The pan-tilt head of an outdoor robot needs a body that carries the tilt pivots and the tilt servo. Datum: where the tilt axis (x) crosses the upright pan axis; y runs front to rear.

- Below: a pan tube's flange at z = -40, with a 9.7 mm pilot and M3 threads at 13 mm radius, at 20°, 120° and 275°.
- Tilt bushes of 14 mm outside, their flanges on faces at x = ±34.5, in line with each other.
- Servo inside the x = -34.5 face: screws on 48 × 10 mm, their middle 10 mm along from the output. Output 35 mm from the tilt axis; a 10 mm pinion hub passes outward.
- A 1.5 mm sheet cover closes front, top and rear with M3 screws.
- A camera bracket swings 90° each way over the head. Above the tilt axis, frame and cover stay within 45 mm of it.
- Load: a 1.4 kg camera 70 mm from the tilt axis; 4 N m at stall.

Floor and two sides in one piece keep pivots, servo and pan tube in fixed relation, so the frame is a U of 2.5 mm 5052, laser-cut and bent. Bending moves holes a little; the two 14 mm bush seats are therefore reamed in line afterwards.

The bracket's swing shapes the sides. A square upper corner would lie 46 mm from the tilt axis even without the cover, so both corners are cut at 45°.

The servo's output lies low and to the front, at 35 mm from the axis. A 12 mm hole passes the pinion's hub, with four 3.4 mm holes for the screws. At stall the teeth push with 4 N m / 28 mm = 143 N, close to the wall.

From the floor's front and rear edges a 14 mm tab is bent up, with two press-in nuts for the cover. Reliefs beside the tabs keep their bends free of the floor's edge. The floor has a 10 mm hole for the pilot and three for screws.

The model, in CadQuery:

```python
"""Head frame. Floor and side walls of the head, with two tabs for the cover. Its origin lies on the tilt axis."""

from math import cos, radians, sin, tan
import cadquery as cq

SIDES = (1, -1)  # rear, front
CLEARANCE = {3: 3.4, 4: 4.5, 5: 5.5, 6: 6.6, 8: 9}  # ISO 273
CLINCH_HOLE = {3: 4.2, 4: 5.4}


def polar(radius, angle):
    return radius * cos(radians(angle)), radius * sin(radians(angle))


def grid(dx, dy, x=0, y=0):
    return [(x + i * dx / 2, y + j * dy / 2) for i in (-1, 1) for j in (-1, 1)]


TILT_Y, TILT_Z = 142, 227
PAN_Y = TILT_Y  # the two axes meet
HEAD_W, HEAD_L, HEAD_Z0, HEAD_Z1, HEAD_CHAMFER, COVER_T = 69, 84, 187, 251, 20, 1.5
HEAD_T, HEAD_TAB_W, HEAD_TAB_Z, COVER_SCREW_Z = 2.5, 14, 229.5, (196, 224)
MODULE = 0.7
GEAR_TEETH = 80
PINION_TEETH = 20
GEAR_CENTRES = MODULE * (GEAR_TEETH + PINION_TEETH) / 2
TILT_PINION_ANGLE = 229.5
SERVO_HOLES = grid(48, 10, 10)
PINION_HOLE = 12
TILT_BUSH = dict(bore=12, outside=14, length=4, flange=18, flange_t=1, press=0.04)
PAN_SCREWS = [polar(13, a) for a in (20, 120, 275)]
PAN_PILOT_D = 10


def folded(width, length, height, thickness, radius):
    """Sheet bent to a channel along Y, open at the top and standing on z = 0. The radius is that inside the bends."""
    centered = (True, True, False)
    outer = (
        cq.Workplane("XY")
        .box(width, length, height, centered=centered)
        .edges("|Y and <Z")
        .fillet(radius + thickness)
    )
    inner = (
        cq.Workplane("XY", origin=(0, 0, thickness))
        .box(width - 2 * thickness, length, height, centered=centered)
        .edges("|Y and <Z")
        .fillet(radius)
    )
    return outer.cut(inner)


def head_line(inset):
    """Side view of the head about the tilt axis, from the rear foot over the top to the front foot."""
    y, z0, z1 = HEAD_L / 2 - inset, HEAD_Z0 - TILT_Z, HEAD_Z1 - TILT_Z - inset
    cut = HEAD_CHAMFER - inset * (1 - tan(radians(22.5)))
    return [(y, z0), (y, z1 - cut), (y - cut, z1), (cut - y, z1), (-y, z1 - cut), (-y, z0)]


x, y, floor, top = HEAD_W / 2, HEAD_L / 2 - COVER_T, HEAD_Z0 - TILT_Z, HEAD_Z1 - TILT_Z
pinion = polar(GEAR_CENTRES, TILT_PINION_ANGLE)

outline = (
    cq.Workplane("YZ")
    .polyline(head_line(COVER_T + 0.3))
    .close()
    .extrude(HEAD_W, both=True)
    .edges("|X and (not <Z)")
    .fillet(2)
)
frame = folded(HEAD_W, 2 * y, top - floor, HEAD_T, HEAD_T).translate((0, 0, floor)).intersect(outline)

# bend reliefs
frame = frame.cut(
    cq.Workplane("XY", origin=(0, 0, floor))
    .pushPoints([(0, s * y) for s in SIDES])
    .box(HEAD_TAB_W + 2 * HEAD_T, 12, 2 * HEAD_T)
)

tabs = (
    folded(2 * y, HEAD_TAB_W, HEAD_TAB_Z - HEAD_Z0, HEAD_T, HEAD_T)
    .rotate((0, 0, 0), (0, 0, 1), 90)
    .translate((0, 0, floor))
)
frame = frame.union(tabs)

cover_holes = (
    cq.Workplane("XZ")
    .pushPoints([(0, z - TILT_Z) for z in COVER_SCREW_Z])
    .circle(CLINCH_HOLE[3] / 2)
    .extrude(HEAD_L, both=True)
)
tilt_holes = cq.Workplane("YZ").circle(TILT_BUSH["outside"] / 2).extrude(HEAD_W, both=True)
servo_holes = (
    cq.Workplane("YZ", origin=(-x, 0, 0))
    .pushPoints([pinion])
    .circle(PINION_HOLE / 2)
    .pushPoints([(pinion[0] + dy, pinion[1] + dz) for dy, dz in SERVO_HOLES])
    .circle(CLEARANCE[3] / 2)
    .extrude(HEAD_T)
)
pan_holes = (
    cq.Workplane("XY", origin=(0, PAN_Y - TILT_Y, floor))
    .circle(PAN_PILOT_D / 2)
    .pushPoints(PAN_SCREWS)
    .circle(CLEARANCE[3] / 2)
    .extrude(HEAD_T)
)

result = frame.cut(cover_holes).cut(tilt_holes).cut(servo_holes).cut(pan_holes)
```
